Hot helium or compressor oil, at up to 2.4 MPa and 107 °C, has to pass down and back up through an air cooler, and we need a piece for each such pass, six to a cooler and 1,800 a year. Its upright runs are 32 mm apart with both mouths at the top; from the mouths down, they must fit tightly in 7.9 mm holes through sheet and thin aluminium collars from 10.4 to 206.2 mm, and the cabinet floor lies at 239 mm. Pipes of 6.35 mm outside diameter are brazed 6 mm deep into the mouths from above.

With a U, the lower end has no joint at all, and every braze is at the top where a torch reaches it. Copper conducts the heat, brazes readily and is soft enough to be expanded.

The tube starts at 7.5 × 0.8 mm, so it slides through the 7.9 mm holes with 0.4 mm of play. It is bent on a mandrel to a 16 mm radius, which gives the 32 mm between legs. Once it is in place, a bullet expands the legs to 8 mm and they grip every collar. The full size runs to 209 mm from the mouths, just past the last sheet, and stops 4 mm before the bend.

Expanding also makes the braze sockets: the bore becomes 6.5 mm, 0.15 more than the pipe, so no fitting is needed. The last millimetre is flared to lead the filler in.

At 2.4 MPa the expanded wall sees 2.4 × 6.5/(2 × 0.75) = 10 MPa, which is low even for soft copper. The bend ends 6 mm above the floor.

CAD program (build123d, mm):

```python
"""Hairpin. With its legs expanded into the fins; their bore is then the braze socket, flared for the filler.

Drawn upside down: the mouths are at z = 0, and z is the distance down from them in the cooler.
"""

from build123d import *

COIL_D = 8
COIL_WALL = 0.75
COIL_PITCH = 32
HAIRPIN_TUBE = (7.5, 0.8)
COIL_LOW, COIL_TOP = 78, 291


def turned(profile, flats=None, sides=6):
    """A profile of (diameter, z) revolved, from round bar or from bar with flats."""
    with BuildPart() as part:
        with BuildSketch(Plane.XZ):
            Polygon(*[(d / 2, z) for d, z in profile], align=None)
        revolve(axis=Axis.Z)
        if flats:
            with BuildSketch():
                RegularPolygon(flats / 2, sides, major_radius=False, rotation=45 * (sides == 4))
            extrude(amount=60, both=True, mode=Mode.INTERSECT)
    return part.part


def u_bend(d, wall, leg):
    with BuildPart() as part:
        with BuildLine(Plane.XZ) as path:
            Line((0, 0), (0, leg))
            RadiusArc((0, leg), (COIL_PITCH, leg), COIL_PITCH / 2)
            Line((COIL_PITCH, leg), (COIL_PITCH, 0))
        with BuildSketch():
            Circle(d / 2)
            Circle(d / 2 - wall, mode=Mode.SUBTRACT)
        sweep(path=path.line)
    return part.part


FLARE = 1.2


def make_hairpin_blank():
    return u_bend(*HAIRPIN_TUBE, COIL_TOP - COIL_LOW)


leg, bore = COIL_TOP - COIL_LOW, COIL_D - 2 * COIL_WALL
with BuildPart() as hairpin:
    add(make_hairpin_blank())
    with Locations((0, 0), (COIL_PITCH, 0)):
        add(turned([(0, 0), (COIL_D + FLARE, 0), (COIL_D, 1), (COIL_D, leg - 4), (HAIRPIN_TUBE[0] - 0.2, leg - 1), (0, leg - 1)]))
        add(turned([(0, 0), (bore + FLARE, 0), (bore, 1), (bore, leg - 4), (bore - 0.7, leg - 1), (0, leg - 1)]), mode=Mode.SUBTRACT)

result = hairpin.part
```
